- Job: carries a 5 kg robot arm on a steel bench that can be drilled and tapped M8 to suit. 3,000 a year.
- Datum: the arm's base axis, x to the right.
- The arm's foot, Ø149, stands on top. Its four M8 screws sit on a 132 mm circle at 20°, 110°, 200° and 290°, and reach 11 mm below the foot.
- Two Ø8 pins on the same circle, at 155° and 335°, locate the foot and must stay in this part when the foot is lifted.
- Load: 150 N m tipping in any direction, and 150 N m about the base axis.
- A fabric cover hangs over the top, and a teaching unit is laid on it to the left, so nothing may project or cut.
- Room on the bench: x from −400 to 150, y from −225 to 225.
- Two people carry the arm with this part on it. Splashes, 0 to 50 °C.

The foot's screws set the thickness: they reach 11 mm down, so 12 mm gives them full thread and keeps them off the bench. Tipping across a diagonal puts 150,000 / 132 = 1.1 kN on one M8, which that thread carries easily.

I choose aluminium 6061-T6 because two people lift it: 478 × 385 × 12 mm weighs about 5.9 kg, where steel would weigh 17. The outline is laser cut, with corner radii of 100, 45, 45 and 10 mm. A 0.5 mm chamfer on both faces takes the edge off for hands and cloth.

The four M8 threads go right through. The pin holes are reamed 0.02 mm under 8, so the pins press in and stay.

Eight countersunk M8 holes take the bench screws. Six stand in pairs about the foot and two near the front and back edges. Their heads lie 0.15 mm under the surface, so cover and teaching unit meet a flat top.

The part in CadQuery (millimetres):

```python
"""Plate. Its underside is z = 0, and the arm's base axis is x = y = 0."""

import math
import cadquery as cq

PLATE_T = 12
SINK = 0.15  # countersunk heads lie so far under the surface
CLEAR = {2.5: 2.9, 3: 3.4, 4: 4.5, 8: 9}
PRESS_PIN = 0.02


def polar(r, angle):
    return r * math.cos(math.radians(angle)), r * math.sin(math.radians(angle))


def circle_of(r, count, start=0):
    return [polar(r, start + 360 * k / count) for k in range(count)]


def sunk_holes(body, m, places):
    """Countersunk holes through the body, for ISO 10642."""
    top = 1.12 * m + SINK
    return body.pushPoints(places).cskHole(CLEAR[m], 2 * top, 90)


PLATE_X, PLATE_Y = (-358, 120), (-200, 185)
PLATE_CORNERS = (100, 45, 45, 10)  # radii, from the front left corner, anticlockwise
PLATE_BREAK = 0.5  # chamfer of the cut edge, on both faces
PLATE_SCREWS = [*[(x, side * y) for x, y in ((97, 130), (-30, 129), (46, 75)) for side in (-1, 1)], *[(30, edge - math.copysign(13, edge)) for edge in PLATE_Y]]
FOOT_TURN = 65  # the foot's frame, turned 65 degrees about the base axis
FOOT_CIRCLE = 66
FOOT_PIN = 8
FOOT_BOLTS, FOOT_PINS = circle_of(FOOT_CIRCLE, 4, 45 + FOOT_TURN), circle_of(FOOT_CIRCLE, 2, 90 + FOOT_TURN)


def plate_corners():
    (left, right), (near, far) = PLATE_X, PLATE_Y
    return list(zip(((left, near), (right, near), (right, far), (left, far)), PLATE_CORNERS))


part = cq.Workplane("XY").polyline([corner for corner, _ in plate_corners()]).close().extrude(PLATE_T)
for corner, radius in plate_corners():
    part = part.edges(cq.selectors.NearestToPointSelector((*corner, PLATE_T / 2))).fillet(radius)
part = part.faces("|Z").edges().chamfer(PLATE_BREAK)

part = (
    part.faces(">Z").workplane(origin=(0, 0, PLATE_T))
    .pushPoints(FOOT_BOLTS).hole(8)  # M8
    .pushPoints(FOOT_PINS).hole(FOOT_PIN - PRESS_PIN)
)
result = sunk_holes(part, 8, PLATE_SCREWS)
```
